Five times a year an exoskeleton needs this shank-side plate of its right knee, which turns from 0 to 135° and carries 20 N m, with 11 N m of sideways twist. Measured from the knee axis at the plate's outer face: the pin, 11.54 mm at its seat, comes from inside, where the bush's flange ends 8.5 mm inward, and an M5 screw holds it from outside; the shank lever, 16 × 9 mm, lies flush outside, 10 mm forward, its top 9.5 mm below the axis and its M4 screws 15.5 and 29 mm below; crank cheeks need M4 threads 6 mm behind and 11 mm below, and 3 mm behind and 28 mm below, the second from a boss 16 mm inward. The thigh's plate lies 9.5 to 16.5 mm inward. It offers a shoulder 8 mm below the axis as the straight stop, and a flat rear edge 14.4 mm from the axis, its top leaning 5° forward, as the bent stop. Fingers must not be trapped.

This plate holds the pin, the lever and both stops in fixed relation, so I mill it from one piece of 7075-T6, 16 mm thick.

Round the axis it is cut back to 8.5 mm, to let the thigh's plate swing. The step that remains makes both stops. Its rear flank lies 14.4 mm from the axis and meets the other plate's edge at 135°. Its top is a tooth, about 3.6 mm wide, that meets the shoulder at 0°. There 20 N m on a 14.7 mm arm is 1,360 N, or 58 MPa on the shared 6.5 mm of thickness. The tooth's front falls away at 60°, to push a finger out. The bent stop alone would trap one: at 135° the thigh plate's edge shuts flat on the rear flank, with no gap left for a fingertip. A finger needs 25 mm, and the flank can't be cut back so far, since the middle of the lower crank screw lies 5 mm under it. So I ask the designer of the straps and pads for an elastic sleeve of 3 mm neoprene over hinge, crank and rod end, with no opening wider than 4 mm. It closes round the shank lever 64 mm below the axis, between the crank's end and the lever's first slot, round the muscle's anchor on the thigh 65 mm above it, and round the cylinder's nose, so that the rod slides inside it. Thin cloth would go in with the finger: between this plate's cut-back and the inner crank cheek the notch is 8.5 mm wide, of which two layers of neoprene leave 2.5 mm. This sleeve isn't drawn yet, and the knee isn't to be worn without it. It needs no fastening on this plate.

The pin's bore is 11.5 H7 and 7 mm deep. The 1.5 mm floor gives the pin a seat and the screw something to clamp. The lever lies in a groove 9 mm deep and 16.1 mm wide, whose walls take the torque off its screws; 7 mm of metal stays under it for the M4 threads. At its upper rear corner the groove breaks through into the cut-back, and there the lever passes 0.5 mm from the thigh's plate.

CAD program (CadQuery, mm):

```python
"""Right lower hinge."""

import math
import cadquery as cq

CLEAR = {2: 2.4, 2.5: 2.9, 3: 3.4, 4: 4.5, 5: 5.5}
LEAD_IN = 0.3
KNEE_RANGE = 135
BAR_X = 10
BAR_W = 16
SEAT_PLAY, SEAT_R = 0.1, 3.2  # a lever's groove in its hinge plate
SHANK_FACE, SHANK_ENDS = 0, (-192, -9.5)
SHANK_T = 9
SHANK_SEAT = SHANK_FACE - SHANK_T
SHANK_HINGE_SCREWS = (-15.5, -29)
UPPER_FRONT = 20
STOP_UP = -8
BEND_STOP, BEND_TILT = 14.4, 5  # with it fully bent, the plates meet on flats this far from the axis; the upper plate's is its rear edge
LOWER_Z, LOWER_HEAD_Z, LOWER_END = (-16, SHANK_FACE), -8.5, -35
LOWER_OUTLINE = [(0, 0, 15), (-5, LOWER_END + 3, 3), (UPPER_FRONT - 0.5, LOWER_END + 0.5, 0.5), (UPPER_FRONT - 12, -10, 12)]
TOOTH_X, TOOTH_SLOPE = 16.5, math.radians(60)  # the tooth is low and its front falls away, so that it pushes a finger out as the knee straightens
TOOTH_FOOT = (TOOTH_X + 15 * math.cos(TOOTH_SLOPE), STOP_UP - 15 * math.sin(TOOTH_SLOPE))
BEND_ANGLE = math.radians(KNEE_RANGE - BEND_TILT)
LOWER_RELIEF = [TOOTH_FOOT, (TOOTH_X, STOP_UP),  # the step that swings round the upper plate
                *[(-(BEND_STOP + up * math.sin(BEND_ANGLE)) / math.cos(BEND_ANGLE), up) for up in (STOP_UP, LOWER_END)]]
KNEE_SEAT = 11.5
KNEE_SEAT_L = 7
CRANK_SCREW_SHORT, CRANK_SCREW_LONG = (-6, -11), (-3, -28)  # into the lower hinge: through the outer cheek, through the inner one


def tangents(circles):
    """The straight runs (from, to, heading) that join a row of circles; a run passes right of a positive one."""
    runs = []
    for (x0, y0, r0), (x1, y1, r1) in zip(circles, circles[1:]):
        way = math.atan2(y1 - y0, x1 - x0) - math.asin((r1 - r0) / math.hypot(x1 - x0, y1 - y0))
        s, c = math.sin(way), math.cos(way)
        runs.append(((x0 + r0 * s, y0 - r0 * c), (x1 + r1 * s, y1 - r1 * c), way))
    return runs


def wrap(before, after, r):
    """The angle through which a path turns round a circle between two runs."""
    return math.copysign(math.copysign(1, r) * (after[2] - before[2]) % math.tau, r)


def outline(circles, z):
    first = tangents(circles[:2])[0]
    start = (*((p + q) / 2 for p, q in zip(first[0], first[1])), 0)
    path = [start, *circles[1:], circles[0], start]
    runs = tangents(path)
    wire = cq.Workplane("XY", origin=(0, 0, z)).moveTo(*start[:2])
    for before, after, (x, y, r) in zip(runs, runs[1:], path[1:]):
        wire = wire.lineTo(*before[1])
        if r:
            mid = before[2] + wrap(before, after, r) / 2
            wire = wire.threePointArc((x + r * math.sin(mid), y - r * math.cos(mid)), after[0])
    return wire.close()


def both_halves(half, x=0):
    return [(x + a, b, r) for a, b, r in half] + [(x - a, b, r) for a, b, r in reversed(half)]


def bar_outline(ends, low_r, high_r, width=BAR_W, x=0):
    return both_halves([(width / 2 - low_r, ends[0] + low_r, low_r), (width / 2 - high_r, ends[1] - high_r, high_r)], x)


def slab(circles, z0, z1):
    return outline(circles, z0).extrude(z1 - z0)


LOWER_GROOVE = bar_outline((-50, SHANK_ENDS[1] + SEAT_PLAY), SEAT_R, SEAT_R, BAR_W + SEAT_PLAY, BAR_X)

relief = (
    cq.Workplane("XY", origin=(0, 0, LOWER_Z[0]))
    .polyline([*reversed(LOWER_RELIEF), (LOWER_RELIEF[0][0], 20), (LOWER_RELIEF[-1][0], 20)])
    .close()
    .extrude(LOWER_HEAD_Z - LOWER_Z[0])
)

plate = (
    slab(LOWER_OUTLINE, *LOWER_Z)
    .cut(relief)
    .cut(slab(LOWER_GROOVE, SHANK_SEAT, SHANK_FACE))
    .copyWorkplane(cq.Workplane(cq.Plane(origin=(0, 0, LOWER_HEAD_Z), xDir=(1, 0, 0), normal=(0, 0, -1))))
    .pushPoints([(0, 0)])
    .cskHole(KNEE_SEAT, KNEE_SEAT + 2 * LEAD_IN, 90, depth=KNEE_SEAT_L)  # 11.5 H7
    .copyWorkplane(cq.Workplane("XY"))
    .pushPoints([(0, 0)])
    .hole(CLEAR[5])
    .copyWorkplane(cq.Workplane("XY"))
    .pushPoints([CRANK_SCREW_SHORT, CRANK_SCREW_LONG, *[(BAR_X, up) for up in SHANK_HINGE_SCREWS]])
    .hole(4)  # M4
)

result = plate
```
